Design the carrier for an autoclave's electrics, 400 a year. It stands on the base's floor sheet under the vessel's rear, where water may drip.

The units mount on the rear side of one upright plane. Widths are from centre, positive to the right from the front; heights from the floor sheet.
- Solid-state relay: centre +60, 182.5; two 4.2 mm sheet screws 47.6 apart. It sheds about 14 W.
- Cut-out relay: +60, 107.5; same screws; deepest unit, 38 mm.
- Power supply: −65, 52.5; two M3 screws 55 apart, put in from the front, which may enter it by 2 mm at most.
- Controller board: −65, 157.5; holes 100 × 70 apart.

The mains cord's earth needs its own point, and eight more earth wires end here. The base has M4 threads at ±100 mm, 18 mm in front of the plane. A fan hangs on the rear panel from 267 mm up.

The solid-state relay's 14 W decides the material. A bare aluminium wall can be its heat sink. The free front face alone has 0.27 × 0.24 = 0.065 m². At 8 W/m²K it would average 14 / (0.065 × 8) = 27 K above the air, an estimate still to be tested.

The sheet is 2 mm thick. A stock M3 × 4 screw then enters the power supply by exactly the 2 mm allowed.

One piece with two bends does three jobs. A 28 mm foot points forward to the base's threads, the wall carries the units, and a 50 mm roof turns back over them. The roof reaches 12 mm past the deepest unit, so drops fall clear. At 244.5 mm it stays below the fan.

Three 4 mm holes hold pressed-in earth studs, one of them for the cord alone.

5052 bends without cracking, and needs only laser and press brake.

CAD program (OpenSCAD, mm):

```openscad
// Chassis. Carries the electrics under a drip roof and cools the solid-state relay
// Drawn in its place in the autoclave: z counts from the ground, and the floor sheet's top is at 82.5 (FLOOR_Z).
// The upright's rear face, which carries the units, is at y = 200 (CHASSIS_Y); the front is toward -y.

$fn = 96;
eps = 0.1;

BASE_T = 2.5;
BASE_Z = 80;
FLOOR_Z = BASE_Z + BASE_T;
CLEAR = 4.8;
CHASSIS_Y = 200;
CHASSIS_T = 2;
CHASSIS_W = 270;
ROOF_Z = 325;
BOARD_HOLES = [for (x = [-50, 50], y = [-35, 35]) [x, y]];
SIDES = [-1, 1];

// Places on the upright face, as [x, z]
PCB = [-65, 240];
SUPPLY = [-65, 135];
SSR = [60, 265];
RELAY = [60, 190];
EARTHS = [for (x = [80, 110, 50]) [x, 125]];

CHASSIS_SCREWS = [for (s = SIDES) [s * 100, CHASSIS_Y - 18]];
RELAY_SCREWS = [for (unit = [SSR, RELAY], s = SIDES) unit + [s * 23.8, 0]];
SUPPLY_SCREWS = [for (s = SIDES) SUPPLY + [s * 27.5, 0]];
STANDOFFS = [for (p = BOARD_HOLES) PCB + p];

function arc(centre, r, start, end, steps = $fn / 4) =
    [for (i = [0:steps])
        let (a = start + (end - start) * i / steps)
        centre + r * [cos(a), sin(a)]];

// The folded strip, seen along X: foot, upright and drip roof
module section() {
    inside = CHASSIS_T;
    outside = inside + CHASSIS_T;
    foot_bend = [CHASSIS_Y - outside, FLOOR_Z + outside];
    roof_bend = [CHASSIS_Y + inside, ROOF_Z - inside];

    polygon(concat(
        [[CHASSIS_Y - 28, FLOOR_Z]],
        arc(foot_bend, outside, -90, 0),
        arc(roof_bend, inside, 180, 90),
        [[CHASSIS_Y + 50, ROOF_Z], [CHASSIS_Y + 50, ROOF_Z + CHASSIS_T]],
        arc(roof_bend, outside, 90, 180),
        arc(foot_bend, inside, 0, -90),
        [[CHASSIS_Y - 28, FLOOR_Z + CHASSIS_T]]
    ));
}

// Holes through the upright
module holes(d, places) {
    for (p = places)
        translate([p[0], CHASSIS_Y + eps, p[1]])
            rotate([90, 0, 0])
                cylinder(d = d, h = CHASSIS_T + 2 * eps);
}

// Holes through the foot
module foot_holes(d, places) {
    for (p = places)
        translate([p[0], p[1], FLOOR_Z - eps])
            cylinder(d = d, h = CHASSIS_T + 2 * eps);
}

difference() {
    rotate([90, 0, 90])
        linear_extrude(height = CHASSIS_W, center = true)
            section();

    foot_holes(CLEAR, CHASSIS_SCREWS);
    holes(3.4, concat(RELAY_SCREWS, SUPPLY_SCREWS));
    holes(4.2, STANDOFFS);
    holes(4, EARTHS);
}
```
